The moving end of a cable chain travels with a gantry's beam and needs a seat level with the beam's top, beside its end face. That face is 40 mm high and 20 mm deep, with M4 threads at mid-depth 10 and 30 mm below the top, and a motor plate begins right under it; the chain's end piece is 27 mm wide, runs toward the rear, and takes one M3 screw 23.5 mm out from the face and 24 mm behind mid-depth. Someone may lean on the chain with 100 N, and 300 pieces are needed a year.

The seat lies outward and to the rear of the screws, so this is a sheet angle whose shelf widens to the rear: a leg on the beam's end, a shelf level with its top, one bend. Laser cutting needs no tool for 300 pieces.

The push bends the leg at its upper screw hole, where 15.5 mm of width is left. At 2.5 mm thickness, with the push at the shelf's outer edge, the stress is 100 x 37 / (15.5 x 2.5² / 6) = 229 MPa. In 1.5 mm sheet it would be about 640 MPa, above the 355 MPa yield of S355.

The leg is 38 mm long, so it ends 2 mm above the motor plate. The shelf is 27 mm wide under the chain and reaches 37 mm out, flush with the chain's outer side. The bend has a 4 mm inside radius and ends 1.25 mm short of the upper screw hole's edge. Bending would pull a hole so near out of round, so this one must be drilled after bending, not laser-cut. The outer corners are rounded by 2 mm, and the piece is zinc plated.

CAD program (CadQuery, mm):

```python
"""Beam chain bracket, drawn upside down: the origin is at the top of the beam's end face, at mid-depth; x points out from the face, y to the front, z down."""

import cadquery as cq

PLATE_T = 8
M3_CLEAR = 3.4
M4_CLEAR = 4.5
PROFILE_W = 40
PROFILE_H = 20
SLOT_X = 10
PORTS = [(x, PROFILE_H / 2) for x in (-SLOT_X, SLOT_X)]
CARRIAGE_L = 65
X_AT = 172
BEAM_Y = X_AT + CARRIAGE_L - PLATE_T  # back of the beam's profiles
Y_MOTOR_X = 276
BEAM_END = Y_MOTOR_X - PLATE_T
CHAIN_W = 27
MOVING_END_SCREW = 24
Y_CHAIN_Y = BEAM_Y - PROFILE_H / 2
X_CHAIN_X = 291.5
X_CHAIN_MOVING = BEAM_Y + 38
TRAY_T, BRACKET_T, CORNER_R = 1.5, 2.5, 2
BEND_R = {TRAY_T: 2.5, BRACKET_T: 4}  # S355 takes 1.5 thicknesses
BEAM_BRACKET_L, BEAM_BRACKET_W, BEAM_BRACKET_LEG = X_CHAIN_X + CHAIN_W / 2 - BEAM_END, 48, 38
BEAM_LEG_HOLES = [(0, PROFILE_W / 2 + x) for x, _ in PORTS]


def bent(plane, foot, leg, width, thickness):
    """A sheet angle: its heel at the plane's origin, foot along x, leg along y, and width each way by half."""
    outer = BEND_R[thickness] + thickness
    return (
        cq.Workplane(plane)
        .moveTo(foot, 0)
        .lineTo(foot, thickness)
        .lineTo(outer, thickness)
        .tangentArcPoint((thickness, outer), relative=False)
        .lineTo(thickness, leg)
        .lineTo(0, leg)
        .lineTo(0, outer)
        .tangentArcPoint((outer, 0), relative=False)
        .close()
        .extrude(width / 2, both=True)
    )


BEAM_BRACKET_HOLE = (X_CHAIN_X - BEAM_END, Y_CHAIN_Y - X_CHAIN_MOVING + MOVING_END_SCREW)

angle = bent("XZ", BEAM_BRACKET_L, BEAM_BRACKET_LEG, PROFILE_H, BRACKET_T)

# the shelf widens under the chain's end
shelf = cq.Workplane(
    "XY", origin=(BEAM_BRACKET_L - CHAIN_W, PROFILE_H / 2 - BEAM_BRACKET_W, 0)
).box(CHAIN_W, BEAM_BRACKET_W, BRACKET_T, centered=False)

leg_holes = cq.Workplane("YZ").pushPoints(BEAM_LEG_HOLES).circle(M4_CLEAR / 2).extrude(BRACKET_T)
chain_hole = cq.Workplane("XY").moveTo(*BEAM_BRACKET_HOLE).circle(M3_CLEAR / 2).extrude(BRACKET_T)

bracket = (
    angle.union(shelf)
    .edges("(|X and >Z) or (|Z and >X)")
    .fillet(CORNER_R)
    .cut(leg_holes)
    .cut(chain_hole)
)

result = bracket
```
